- Holds the bearing at the free end of a robot vacuum's main brush. The owner lifts brush, bearing and block out together, by hand, to remove hair.
- Bearing: type 6800, 10 x 19 x 5 mm. Its outer ring must stay in the block.
- Datum: the brush's axis.
- The block goes up into a slot in a 2 mm rib of the housing. The slot has a round top of 11.9 mm radius about the axis and nearly straight sides 23.8 mm apart below it, open at the bottom.
- The cover then closes the slot with a pad 11.9 mm below the axis.
- Along the axis there are 7.5 mm between two walls; the brush's 10 mm spigot comes in through one of them.
- Brush: 1,200 rpm. A jam loads this bearing with about 5 N.
- Dust and hair all round. 200,000 a year.

The block must come out with the brush, yet not turn with it. Its upper half is therefore round, 23.6 mm across, and its lower half has straight sides at the same width. The round top centres it in the slot and the flats stop it from turning, with 0.1 mm of play on each side.

The bearing presses into a bore of 18.94 mm. A shoulder 0.8 mm thick, with a 16.5 mm hole, backs the outer ring only, so the inner ring runs free. About 2.3 mm of wall is left round the bearing, ample for 5 N.

The block is 6.6 mm long and so has about 0.9 mm of play between the walls. The cover's pad holds it up; no screw or clip is needed.

I mould it in acetal, which slides out of the housing easily and gives enough to hold the press fit. One core forms the bearing's seat in a two-plate mould.

The model, in build123d:

```python
"""End block, drawn in the robot's coordinates: z is up, and the brush's axis runs along x at y = -42, z = 19. The bearing's seat opens toward +x, where the brush lies."""

from functools import cache
from build123d import *

DRAFT, RIB_DRAFT, PIN_DRAFT = 1, 0.6, 0.5
PRESS = 0.06
BRUSH = (-42, 19)
BRUSH_X0 = -83
BRUSH_CASE_X = 78.5


def rect(x0, x1, y0, y1, r=0):
    with BuildSketch() as s:
        with Locations(((x0 + x1) / 2, (y0 + y1) / 2)):
            RectangleRounded(abs(x1 - x0), abs(y1 - y0), r) if r else Rectangle(abs(x1 - x0), abs(y1 - y0))
    return s.sketch


def discs(d, *centres):
    with BuildSketch() as s:
        with Locations(*(centres or [(0, 0)])):
            Circle(d / 2)
    return s.sketch


def block(outline, a, b, lean=DRAFT, axis="z"):
    """An outline extruded from a to b along an axis: true to size at a, and drafted by lean toward b. Along x it is drawn in (y, z), along y in (x, z)."""
    plane = {"z": Plane.XY.offset(a), "x": Plane.YZ.offset(a), "y": Plane.XZ.offset(-a)}[axis]
    way = Vector(*[(axis == k) * (1 if b > a else -1) for k in "xyz"])
    solids = []
    for face in outline.faces():
        with BuildPart() as p:
            extrude(plane * face, abs(b - a), dir=way)
            if lean:
                draft([f for f in p.faces() if abs(f.normal_at().dot(way)) < 0.5], Plane(plane.origin, z_dir=way), lean)
        solids += p.part.solids()
    return Part(solids) if len(solids) > 1 else solids[0]


def pad(outline, a, b, lean=DRAFT, axis="z"):
    add(block(outline, a, b, lean, axis))


def pocket(outline, a, b, lean=DRAFT, axis="z"):
    add(block(outline, a, b, lean, axis), mode=Mode.SUBTRACT)


def holes(d, centres, a, b, axis="z"):
    """Cored holes, drafted from their mouth at a unless they are shallow."""
    pocket(discs(d, *centres), a, b, 0 if abs(b - a) <= 3 else PIN_DRAFT, axis)


BRUSH_BEARINGS = (BRUSH_X0 - 8.5, BRUSH_CASE_X - 6)


@cache
def make_end_block():
    x = BRUSH_BEARINGS[0]
    with BuildPart() as p:
        pad(discs(23.6, BRUSH) + rect(BRUSH[0] - 11.8, BRUSH[0] + 11.8, 8, BRUSH[1]) & rect(-90, 0, 6.2, 60), x + 5.8, x - 0.8, RIB_DRAFT, "x")
        pocket(discs(19 - PRESS, BRUSH), x + 5.8, x, 0, "x")
        holes(16.5, [BRUSH], x, x - 0.8, "x")
    return p.part


result = make_end_block()
```
